- Holds the rear pin of a linear actuator that lifts a beach robot's rake. Two a year; salt and sand.
- Datum: the pin's axis, which runs across the robot; x rearward, z up.
- A 20 mm wide rail has its top at z = -77. M5 screws can come up through it at x = 33 and 55.
- A 20 mm wide post stands on that rail, its front face at x = 65. One M5 screw can come through it at z = -19.
- The pin is a shoulder screw: 8 mm shoulder 25 mm long, then 11 mm of M6. The actuator's eye takes 15 mm of the shoulder.
- The actuator's centre runs 25 mm inboard of the rail's middle.
- The actuator's housing is 44 mm wide. It starts 14 mm ahead of the pin, measured along the actuator, and reaches 60 mm below the actuator's centre line.
- Load: 2,000 N, pushing rearward and 25° upward.

The push splits into about 1,810 N rearward and 850 N upward. A bracket on the rail alone would lean on its screws for both, so I fill the corner between rail and post: the post's face takes the rearward push, and two M5 screws from below hold the block down. A third comes through the post.

It is milled from 25 mm 6061 plate, as one solid block with no weld. The pin's hole is 8 mm for the first 10 mm, which seats the rest of the shoulder, and M6 beyond. The shoulder carries the bending, so the thread does not. The remaining 15 mm of thickness takes all 11 mm of thread.

The top slopes down from the pin to the post, since metal there would carry nothing. One weakness remains. The actuator pushes 25 mm inboard of the screws, so they are also pried; I would pull-test the first one.

The part in CadQuery (millimetres):

```python
"""Ram anchor. Fills the corner between rail and post, and is screwed through both.

Drawn about the pin's axis: x rearward, y up (the brief's z), and z outboard from the inner face.
"""

import cadquery as cq

P = 20
PITCH = {3: 0.5, 4: 0.7, 5: 0.8, 6: 1, 8: 1.25, 10: 1.5}
RAIL_Y = 186
RAIL_Z = 100
RAIL_TOP = RAIL_Z + P
FACE_Y = RAIL_Y + P / 2
POST_X = (70, 224)
PIVOT_T = 10
LEVER_T = 16
BUSH_FLANGE = (20, 1)
LEVER_Y = FACE_Y - PIVOT_T - BUSH_FLANGE[1] - 0.1  # from the robot's middle to the outer face of the rake's lever, which the actuator pushes
ANCHOR, ANCHOR_T, ANCHOR_SCREWS, ANCHOR_POST_Z = (-5, 197), 25, (28, 50), 178  # screwed through rail and post
SOCKET = (8, 10)  # H7; it carries a ram screw's shoulder, so that the thread takes no bending


def tapped(at, along, thread, depth):
    """The cutter for a tapped hole: the thread, and the drill running on three pitches below it."""
    mouth = cq.Workplane(cq.Plane(origin=at, normal=along))
    drill = mouth.circle(round(thread - PITCH[thread], 1) / 2).extrude(depth + 3 * PITCH[thread])
    return drill.union(mouth.circle(thread / 2).extrude(depth))


ANCHOR_FOOT, ANCHOR_HEEL = RAIL_TOP - ANCHOR[1], POST_X[0] - P / 2 - ANCHOR[0]
ANCHOR_Y = LEVER_Y - LEVER_T  # its inner face, in line with the lever's
ANCHOR_HOLES = [
    *[tapped((x - ANCHOR[0], ANCHOR_FOOT, RAIL_Y - ANCHOR_Y), (0, 1, 0), 5, 14) for x in ANCHOR_SCREWS],
    tapped((ANCHOR_HEEL, ANCHOR_POST_Z - ANCHOR[1], RAIL_Y - ANCHOR_Y), (-1, 0, 0), 5, 19),
]

# x, y and the corner's radius
outline = [
    (ANCHOR_SCREWS[0] - ANCHOR[0] - 9, ANCHOR_FOOT, 2),
    (ANCHOR_HEEL, ANCHOR_FOOT, 2),
    (ANCHOR_HEEL, ANCHOR_POST_Z - ANCHOR[1] + 9, 3),
    (2, 10, 10),
    (-16, 10, 9),
]

piece = cq.Workplane("XY").polyline([(x, y) for x, y, r in outline]).close().extrude(ANCHOR_T)
for x, y, r in outline:
    piece = piece.edges("|Z").edges(cq.selectors.NearestToPointSelector((x, y, ANCHOR_T / 2))).fillet(r)

piece = piece.cut(cq.Workplane("XY").circle(SOCKET[0] / 2).extrude(SOCKET[1]))
piece = piece.cut(cq.Workplane("XY").circle(6 / 2).extrude(ANCHOR_T))  # M6
for hole in ANCHOR_HOLES:
    piece = piece.cut(hole)

result = piece
```
